Equipment deck under the wing of a small survey aircraft; 3,000 a year.

Datum: wing leading edge on the centre line; y forward.

- Autopilot, 46 x 64 mm, centred at y −75 below an access well. Two radios, 21 x 32 and 24 x 36 mm, side by side at y 0.
- Two upright servos with shafts at x ±7, y −156. Their bodies are 22.8 mm long in y, centred at y −150.7, and 12.2 mm wide. They hang through the deck by lugs with screws at y −136.8 and −164.6.
- Under those screws lie a 6 mm rail in front and a 9 mm cross-beam behind.
- The rear tray, also 3 mm thick, meets this deck end to end at y −180, over the cross-beam, and is 52 mm wide there.
- Two arches that carry the wing's anchor plate stand on 7 x 3 mm tabs at x ±23.5, y −22 and −112.
- Blocks on the body's sides support the deck at y −29 and −112, reaching in to x ±27 and ±19.
- The servo leads come up from below. The motor leads pass on the right and need tying.
- Servo force: 11.5 N each.

Everything here stands on one plane and is glued or screwed down, so a flat sheet will do. Birch plywood, 3 mm thick and laser cut, takes both glue and screws.

The outline is 201 mm long. It is 70 mm wide between the arches, so that it overlaps the side blocks by 8 mm in front and 16 mm behind, and narrows to 52 mm at the rear end.

Both servos drop through one opening of 26.7 x 23.3 mm. Their screws stand only about 1.4 mm of wood from its edge. The tray alone would split there, which is why the screws go on into the rail and the beam.

Four slots take the arches' tabs with 0.2 mm of play. A 26 x 9 mm slot at y −120 brings up the servo leads, and a 3 x 5 mm hole on the right takes a cable tie for the motor leads.

The part in CadQuery (millimetres):

```python
"""Main tray."""

import cadquery as cq

SERVO_L = 22.8
SERVO_W = 12.2
SERVO_AXIS = 6.1
SERVO_HOLES = 27.8
SERVO_MID = SERVO_AXIS - SERVO_L / 2
TAIL_SERVO_X, TAIL_SERVO_Y = 7, -156
PLY = 3
MAIN_TRAY = [(26, -180), (26, -165), (35, -122), (35, -14), (27, 21)]
TIE_AT = (26.5, -50)  # slot for the cable tie round the phase leads
FORMER_Y = (-22, -112)
FORMER_HALF = 27
LEG_W = 7
TAB_PLAY = 0.2
ST22 = (2.4, 1.7)


def both_sides(half_outline):
    return [*half_outline, *((-x, y) for x, y in half_outline[::-1] if x)]


SERVO_SCREWS = [
    (side * TAIL_SERVO_X, TAIL_SERVO_Y - SERVO_MID - k * SERVO_HOLES / 2)
    for side in (-1, 1)
    for k in (-1, 1)
]


def former_slots():
    return [(side * (FORMER_HALF - LEG_W / 2), y) for y in FORMER_Y for side in (-1, 1)]


tie_slot = (
    cq.Workplane("XY")
    .box(3, 5, PLY, centered=(True, True, False))
    .edges("|Z")
    .fillet(1)
    .translate((*TIE_AT, 0))
)

tray = (
    cq.Workplane("XY")
    .polyline(both_sides(MAIN_TRAY))
    .close()
    .extrude(PLY)
    .edges("|Z")
    .fillet(3)
    .pushPoints(former_slots())
    .rect(LEG_W + TAB_PLAY, PLY + TAB_PLAY)
    .cutBlind(PLY)
    .pushPoints([(0, TAIL_SERVO_Y - SERVO_MID)])
    .rect(2 * TAIL_SERVO_X + SERVO_W + 0.5, SERVO_L + 0.5)
    .cutBlind(PLY)
    .pushPoints(SERVO_SCREWS)
    .circle(ST22[1] / 2)
    .cutBlind(PLY)
    .pushPoints([(0, FORMER_Y[1] - 8)])  # the tail servos' leads come up here
    .slot2D(26, 9)
    .cutBlind(PLY)
    .cut(tie_slot)
)

result = tray
```
